- Joins a gear case to the oil chamber below it, and holds the lower bearing and two shaft seals of a vertical output shaft.
- Datum: the case's underside on the shaft's axis, heights upward.
- Case: 130 mm bore; eight M12 threads on a 160 mm circle, facing down, the first 22.5° from the cap named below. Two 8 mm dowels stand 12 mm out of the case on the same circle, 90° and 225° from the cap, anticlockwise seen from above.
- Chamber: top face at −77 mm, 240 mm bore, eight M10 threads on a 272 mm circle, one of them 8.6° clockwise of the cap, seen from above.
- Bearing cup: 110 mm across, its back at −25 mm. It takes 12 kN sideways and up to 10 kN down.
- Seals: 100 mm outside, from −35 to −52 mm.
- A 96 mm cap in the case, 150.6 mm from the axis, must drop 25 mm and come out sideways.
- Torque through the part: 2,494 N m peak.
- Outside is sewage, 5 m deep. 40 a year.

Cup, seals and both spigots must share one axis, so this is a turned part in S355. It is round and solid, so a casting would save little.

A 13 mm spigot at each end centres case and chamber, each with an O-ring. The cup sits on a ledge that narrows to 98 mm; 10 kN on it gives about 5 MPa. Below, an 86 mm collar separates the bearing from the seal bore.

The eight M12 screws go up from inside the chamber, sunk 20 mm. A face O-ring lies outside them and keeps the sewage around the neck from their threads; only a flooded chamber would wet them. At the peak each carries 2,494 / (0.08 × 8) = 3.9 kN sideways, with two dowels to fix the angle.

The 240 mm body widens to a 296 mm flange, 23 mm thick, for the M10 screws. A scallop 30 mm deep lets the neighbouring cap drop and slide out.

CAD program (CadQuery, mm):

```python
"""Bearing neck."""

import math
import cadquery as cq


def sin(a):
    return math.sin(math.radians(a))


def cos(a):
    return math.cos(math.radians(a))


def tan(a):
    return math.tan(math.radians(a))


def polar(r, a):
    return r * cos(a), r * sin(a)


def circle_of(n, r, first=0.0):
    return [polar(r, first + 360 * k / n) for k in range(n)]


CLEAR = {3: 3.2, 4: 4.5, 5: 5.5, 6: 6.6, 8: 9, 10: 11, 12: 13.5, 16: 17.5, 20: 22}
POINT = 140  # drill point
LEAD_IN = 0.8
SEAL_LEAD = 20
RING_LEAD = 1.2
GROOVE_DEPTH = 2.3
GROOVE_WIDTH = 4.15
PILOT_PLAY = 0.1
DOWEL_D = 8
DOWEL_L = 24
DOWEL_IN = 12
DOWEL_ROOM = DOWEL_L - DOWEL_IN + 1
DOWEL_SLOT = 9  # the neck sits on its first dowel by a hole, and on its second by a slot of this length, which points at the first
NECK_R, NECK_PILOT, NECK_FLANGE, NECK_FLANGE_TOP, NECK_Z, SPIGOT = 120, 130, 148, -54, -77, 13
NECK_BLEND, NECK_SPOT = 14, 27
NECK_SCREW_R, NECK_SINK_D, NECK_SINK, JOINT_RING = 80, 22, 20, 185  # the screws go up from the seal chamber into blind threads, inside the joint's O-ring
NECK_ROOM, NECK_SHAFT_HOLE, NECK_SCALLOP = 106, 86, 30  # the scallop lets the bearing cap out
CHAMBER_SCREWS = circle_of(8, 136, 22.5)
CHAMBER_R = 120
HELIX = 15
MOTOR_PINION = dict(module=2, teeth=20, hand=-1, z=233, width=26)
FIRST_WHEEL = dict(module=2, teeth=67, hand=1, z=234, width=24)
FIRST_PINION = dict(module=2, teeth=20, hand=1, z=141, width=36)
SECOND_WHEEL = dict(module=2, teeth=64, hand=-1, z=143, width=32)
SECOND_PINION = dict(module=3, teeth=17, hand=-1, z=51, width=60)
OUTPUT_WHEEL = dict(module=3, teeth=80, hand=1, z=53, width=55)


def pitch_r(gear):
    return gear["module"] * gear["teeth"] / cos(HELIX) / 2


STAGES = [(MOTOR_PINION, FIRST_WHEEL), (FIRST_PINION, SECOND_WHEEL), (SECOND_PINION, OUTPUT_WHEEL)]
CENTRES = [pitch_r(pinion) + pitch_r(wheel) for pinion, wheel in STAGES]
SECOND_ANGLE = 90 + math.degrees(math.acos((CENTRES[0] ** 2 + CENTRES[2] ** 2 - CENTRES[1] ** 2) / (2 * CENTRES[0] * CENTRES[2])))
SECOND_AT = polar(CENTRES[2], SECOND_ANGLE)
NECK_SCREWS = circle_of(8, NECK_SCREW_R, SECOND_ANGLE + 22.5)
NECK_DOWELS = [polar(NECK_SCREW_R, SECOND_ANGLE + a) for a in (90, 225)]
B_32014 = (70, 110, 25, 25, 19)
OUTPUT_LOW = -25
OUTPUT_SEAL, WATER_SEAL, OUTPUT_SEAL_Z = (80, 100, 10), (80, 100, 7), -45
CAP_D = 96


def groove(r, z):
    """An O-ring groove about z in a spigot of radius r, going up."""
    return [(r, z - GROOVE_WIDTH / 2), (r - GROOVE_DEPTH, z - GROOVE_WIDTH / 2), (r - GROOVE_DEPTH, z + GROOVE_WIDTH / 2), (r, z + GROOVE_WIDTH / 2)]


def housing(bearing):
    """N7."""
    return bearing[1] - 0.025


def shoulder(bearing):
    """The bore behind a cup, which clears its cone."""
    return round(bearing[1] - 0.29 * (bearing[1] - bearing[0]))


NECK_LOW_R, NECK_HIGH_R, NECK_LOW_RING, NECK_HIGH_RING = CHAMBER_R - PILOT_PLAY / 2, (NECK_PILOT - PILOT_PLAY) / 2, NECK_Z - SPIGOT / 2, SPIGOT / 2
NECK_UNDER, OUTPUT_SEAL_TOP, SEAL_MOUTH = NECK_Z - SPIGOT, OUTPUT_SEAL_Z + OUTPUT_SEAL[2], OUTPUT_SEAL_Z - WATER_SEAL[2] - 4
NECK = [(NECK_ROOM / 2, NECK_UNDER, LEAD_IN), (NECK_LOW_R, NECK_UNDER, 1), *groove(NECK_LOW_R, NECK_LOW_RING), (NECK_LOW_R, NECK_Z), (NECK_FLANGE, NECK_Z, 1), (NECK_FLANGE, NECK_FLANGE_TOP, 2),
        (NECK_R, NECK_FLANGE_TOP), (NECK_R, 0, 1), (NECK_HIGH_R, 0), *groove(NECK_HIGH_R, NECK_HIGH_RING), (NECK_HIGH_R, SPIGOT, 1),
        (housing(B_32014) / 2, SPIGOT, 1), (housing(B_32014) / 2, OUTPUT_LOW), (shoulder(B_32014) / 2, OUTPUT_LOW, 0.5), (shoulder(B_32014) / 2, OUTPUT_LOW - 5),
        (NECK_SHAFT_HOLE / 2, OUTPUT_LOW - 5, 0.5), (NECK_SHAFT_HOLE / 2, OUTPUT_SEAL_TOP), (OUTPUT_SEAL[1] / 2, OUTPUT_SEAL_TOP), (OUTPUT_SEAL[1] / 2, SEAL_MOUTH, RING_LEAD, SEAL_LEAD), (NECK_ROOM / 2, SEAL_MOUTH)]


def chamfered(outline):
    """The corners of an outline, with its chamfers cut."""
    points = []
    for k, p in enumerate(outline):
        if len(p) < 3:
            points.append(p)
            continue
        for q in (outline[k - 1], outline[(k + 1) % len(outline)]):
            f = p[2] / (tan(p[3]) if len(p) > 3 and q[0] == p[0] else 1) / math.dist(p[:2], q[:2])
            points.append((p[0] + f * (q[0] - p[0]), p[1] + f * (q[1] - p[1])))
    return points


def turned(outline):
    return cq.Workplane("XZ").polyline(chamfered(outline)).close().revolve(360, (0, 0, 0), (0, 1, 0))


def reamed(d, depth):
    """A blind dowel hole, down from z = 0."""
    r = d / 2 - 0.1
    return turned([(0, 0), (d / 2, 0), (d / 2, -depth), (r, -depth), (r, -depth - 2), (0, -depth - 2 - r / tan(POINT / 2))])


def dowel_slot(dowels, z):
    """The slot for the second of two dowels, at the height z."""
    first, second = (cq.Vector(*at, z) for at in dowels)
    return cq.Workplane(cq.Plane(second, first - second, (0, 0, 1))).slot2D(DOWEL_SLOT, DOWEL_D)


part = (
    turned(NECK)
    .edges("%CIRCLE")
    .filter(lambda e: abs(e.Center().z - NECK_FLANGE_TOP) < 0.01 and abs(e.radius() - NECK_R) < 0.01)
    .fillet(NECK_BLEND)
)
part = part.cut(
    cq.Workplane("XY", origin=(0, 0, -GROOVE_DEPTH))
    .circle(JOINT_RING / 2 + GROOVE_WIDTH)
    .circle(JOINT_RING / 2)
    .extrude(GROOVE_DEPTH)
)
# seen from below, y is reversed
part = (
    part.copyWorkplane(cq.Workplane(cq.Plane((0, 0, NECK_UNDER), (1, 0, 0), (0, 0, -1))))
    .pushPoints([(x, -y) for x, y in NECK_SCREWS])
    .cboreHole(CLEAR[12], NECK_SINK_D, NECK_SINK)
)
part = part.cut(reamed(DOWEL_D, DOWEL_ROOM).translate((*NECK_DOWELS[0], 0)))
part = part.cut(dowel_slot(NECK_DOWELS, 0).extrude(-DOWEL_ROOM))
part = part.cut(cq.Workplane("XY").center(*SECOND_AT).circle(CAP_D / 2 + 1).extrude(-NECK_SCALLOP))
part = (
    part.copyWorkplane(cq.Workplane("XY", origin=(0, 0, NECK_FLANGE_TOP)))
    .pushPoints(CHAMBER_SCREWS)
    .circle(NECK_SPOT / 2)
    .cutBlind(NECK_BLEND)
    .pushPoints(CHAMBER_SCREWS)
    .hole(CLEAR[10])
)

result = part
```
